Backbone of a small lift carriage; 100 a year, indoors. Origin: drive pinion's axis; x rear, y up; back faces the column.

Back:
- Rail block 32 mm wide, centre (39,53): M3 on a 25 mm square; locate its front side, x = 23.
- NEMA 17 motor (-36,0): pilot 22, M3 on a 31 mm square.
- Circuit board: M3 at x -124.5 and -63.5, y -29.5 and 11.5.

Front:
- Bearing 16 x 5 on the axis, over a 0.9 mm spring washer; a 10.5 mm shaft passes.
- Gear case: M4 (-57,±27), (29,±27); 3 mm pins (-32,±28.5).
- Swivel arm, M4 from behind: (-99.6,12.5), (-75.6,12.5); pins (-110.6,12.5), (-87.6,12.5).

Edges:
- Chain, M3: x = 77, y 44 and 56.
- Buffers at x = 67 meet y = 33 from below, y = 78 from above.
- Home switch at x = 56.2, below y = 33.
- Cable ties near (44.5,±10).

Load: 80 N upward, 225 mm out from the front.

Gears, rail and arm all take their places from this plate, so it is milled from 6061-T6, and the pinion's bearing seat and the motor's pilot are bored in one set-up. That fixes the 36 mm between the gears.

It is 8 mm thick. The seat takes 5.9 mm for bearing and washer and leaves a 2.1 mm lip, with a 13.5 mm hole for the shaft. M3 threads in the rear edge still have 2.5 mm of metal on each side. The load out on the arm twists the plate with 80 N x 0.225 m = 18 N m. Beside the pilot's hole, 45 x 8 mm remain, and 3 x 18 000 / (45 x 8²) gives 19 MPa. The ear's root, from x = 17 to 55, has more to bear: the same 18 N m bends its 38 x 8 mm, and 6 x 18 000 / (38 x 8²) gives 44 MPa, a sixth of the alloy's yield strength of 276 MPa.

Two pressed dowels touch the rail block's front side, so the carriage is square before its screws are tightened. Motor and block screws are sunk in counterbores; inside the case, the gears run close above the motor's.

The outline is stepped: a raised ear at the rear carries block and chain and meets both buffers, while the lower edge ends at x = 55, 1.2 mm from the switch.

The model, in OpenSCAD:

```openscad
// Lift plate.

$fn = 96;
EPS = 0.01;

SIDES = [-1, 1];
PITCH_3 = 0.5;  // ISO metric coarse thread
CLEAR_3 = 3.4;  // ISO 273 clearance holes
CLEAR_4 = 4.5;
COUNTERBORE_3 = [6.5, 3.2];  // for ISO 4762 heads: diameter, depth
BEARING_688 = [16, 5];  // outside, width
PINION_SEAT = BEARING_688[0] + 0.01;
WAVE_H = 0.9;
DOWEL_TIGHT = -0.02;
LEAD_IN = 0.4;  // chamfer on seats
PILOT_PLAY = 0.05;  // room round a motor's pilot

function grid(dx, dy, centre = [0, 0]) =
    [for (i = SIDES, j = SIDES) centre + [i * dx / 2, j * dy / 2]];

BOARD_MARGIN = 4.5;
CENTRE = [40, 17];
HANDLER_R = 365;
HANDLER_ANGLE = 42.5;
SWIVEL_Y = CENTRE[1] + HANDLER_R * sin(HANDLER_ANGLE + 180);
RAIL_15_BLOCK_W = 32;
RAIL_15_HOLES = [25, 25];
RAIL_Y = -68;
SLIDER_Z = 299;
RACK_MODULE = 1;
RACK_PINION_TEETH = 20;
GEAR_MODULE = 0.8;  // 4:1
WHEEL_TEETH = 72;
MOTOR_PINION_TEETH = 18;
RACK_LINE = -97;
PINION_Y = RACK_LINE - RACK_MODULE * RACK_PINION_TEETH / 2;
PINION_Z = 246;
LIFT_T = 8;
LIFT_LIP = 13.5;
LIFT_OUTLINE = [[-129, -34], [55, -34], [55, 33], [77, 33], [77, 78],
                [17, 78], [17, 33], [-65, 33], [-65, 20], [-129, 20]];
LIFT_RADII = [3, 3, 3.5, 1, 1, 3, 3.5, 3, 3.5, 3];
LIFT_MOTOR = [-GEAR_MODULE * (WHEEL_TEETH + MOTOR_PINION_TEETH) / 2, 0];
SLIDER = [RAIL_Y - PINION_Y, SLIDER_Z - PINION_Z];
SLIDER_SCREWS = grid(RAIL_15_HOLES[0], RAIL_15_HOLES[1], SLIDER);
SLIDER_PINS = [for (s = SIDES) SLIDER + [-(RAIL_15_BLOCK_W + 3) / 2, s * 18]];  // two dowels lie against the block's datum side
CASE_CENTRE = [-14, 0];
CASE_SCREWS = grid(86, 54, CASE_CENTRE);
CASE_PINS = [for (s = SIDES) [-32, s * 28.5]];
JUNCTION = [-94, -9];
JUNCTION_SIZE = [70, 50];
CHAIN_MOVING = 310;
CHAIN_SCREWS = [8, 20];
CABLE_HOLD = [44.5, 0];
TIE_SPAN = 9;
TIE_PITCH = 20;
ARM_Z = 251;
ARM_T = 15;
ARM_SCREWS = [23, 47];  // places along the face that meets the lift plate
ARM_PINS = [12, 35];
MOTOR_SQUARE = 31;
MOTOR_PILOT = 22;
THROUGH = LIFT_T + EPS;

// Holes go down from z = 0.
module bore(places, d, depth) {
    for (p = places)
        translate([p[0], p[1], -depth])
            cylinder(d = d, h = depth + EPS);
}

// A 90 degree countersink or lead-in, from the hole's diameter out to this one.
module sink(places, d, wide) {
    depth = (wide - d) / 2;
    for (p = places)
        translate([p[0], p[1], -depth])
            cylinder(r1 = d / 2, r2 = wide / 2 + EPS, h = depth + EPS);
}

module seat(places, d, depth) {
    bore(places, d, depth);
    sink(places, d, d + 2 * LEAD_IN);
}

// A blind M3 thread, with the tap drill running three pitches deeper.
module tapped_3(places, depth) {
    bore(places, 3, depth);
    bore(places, 3 - PITCH_3, depth + 3 * PITCH_3);
}

module counterbored_3(places, depth) {
    bore(places, CLEAR_3, depth);
    bore(places, COUNTERBORE_3[0], COUNTERBORE_3[1]);
}

// The arc that rounds a square corner p between its neighbours a and b.
function rounded(a, p, b, r, steps = $fn / 4) =
    let (u = (a - p) / norm(a - p), v = (b - p) / norm(b - p))
    [for (i = [0 : steps])
        let (t = 90 * i / steps)
        p + r * (u * (1 - sin(t)) + v * (1 - cos(t)))];

// A polygon with rounded corners: one radius for each corner.
module outline(points, radii) {
    n = len(points);
    polygon([for (i = [0 : n - 1])
        each rounded(points[(i + n - 1) % n], points[i], points[(i + 1) % n], radii[i])]);
}

function board_holes(size, centre = [0, 0]) =
    grid(size[0] - 2 * BOARD_MARGIN, size[1] - 2 * BOARD_MARGIN, centre);

function arm_joint(places) =
    [for (y = places) [SWIVEL_Y + y - PINION_Y, ARM_Z + ARM_T / 2 - PINION_Z]];

function chain_screws() =
    [for (drop = CHAIN_SCREWS) [CHAIN_MOVING - drop - PINION_Z, LIFT_T / 2]];

difference() {
    linear_extrude(LIFT_T)
        outline(LIFT_OUTLINE, LIFT_RADII);

    translate([0, 0, LIFT_T]) {
        seat([[0, 0]], PINION_SEAT, BEARING_688[1] + WAVE_H);
        bore([[0, 0]], LIFT_LIP, THROUGH);
        bore([LIFT_MOTOR], MOTOR_PILOT + PILOT_PLAY, THROUGH);
        counterbored_3(concat(grid(MOTOR_SQUARE, MOTOR_SQUARE, LIFT_MOTOR), SLIDER_SCREWS), THROUGH);
        bore(arm_joint(ARM_SCREWS), CLEAR_4, THROUGH);
        bore(CASE_SCREWS, 4, THROUGH);
        bore(concat(CASE_PINS, arm_joint(ARM_PINS), SLIDER_PINS), 3 + DOWEL_TIGHT, THROUGH);
        bore(board_holes(JUNCTION_SIZE, JUNCTION), 3, THROUGH);
        bore(grid(TIE_SPAN, TIE_PITCH, CABLE_HOLD), CLEAR_3, THROUGH);
    }

    // points are (y, z); the face looks to +x
    translate([LIFT_OUTLINE[3][0], 0, 0])
        rotate([90, 0, 90])
            tapped_3(chain_screws(), 7);
}
```
